- Softens the opening stop of a small air gripper, where two 16 mm pistons meet face to face.
- Sits on the lower piston's head, round a neck 7.2 in diameter and 1.5 long. To get there it must pass over a 7.95 rod.
- The upper piston's face starts at 8.65 in diameter, outside its chamfered bore.
- Load at rest: 85 N. The blow is about 65 mJ with 12 g jaws, at up to 150 a minute.
- Air then enters between the pistons and must part them at 0.1 MPa, against up to 6 N of seal drag each.
- Greasy surroundings; 10,000 a year.

It must stretch by a tenth over the rod, close on the neck again and take repeated blows, so I mould a plain ring in urethane with an edge gate.

Its bore is 7.2 and its height 1.5, to fill the neck. The outside diameter is a compromise. A wide ring would spread the blow but cover the faces that the air has to push on. At 10 mm it leaves π/4 × (16² − 10²) = 122 mm² open, which gives 12 N at 0.1 MPa, twice the seal drag. It touches the upper piston on about 20 mm², so 85 N presses with 4.3 MPa.

The blow leaves little in hand: I estimate that the ring lasts at about 74 mJ. That has to be tested, and heavier jaws need a slower stroke.

The model, in CadQuery:

```python
"""Bumper."""

import cadquery as cq

BUMPER_D = 10  # leaves most of both pistons' faces open to the air when they meet
BUMPER_H = 1.5
NECK_D = 7.2  # holds the bumper

result = cq.Workplane("XY").circle(BUMPER_D / 2).circle(NECK_D / 2).extrude(BUMPER_H)
```
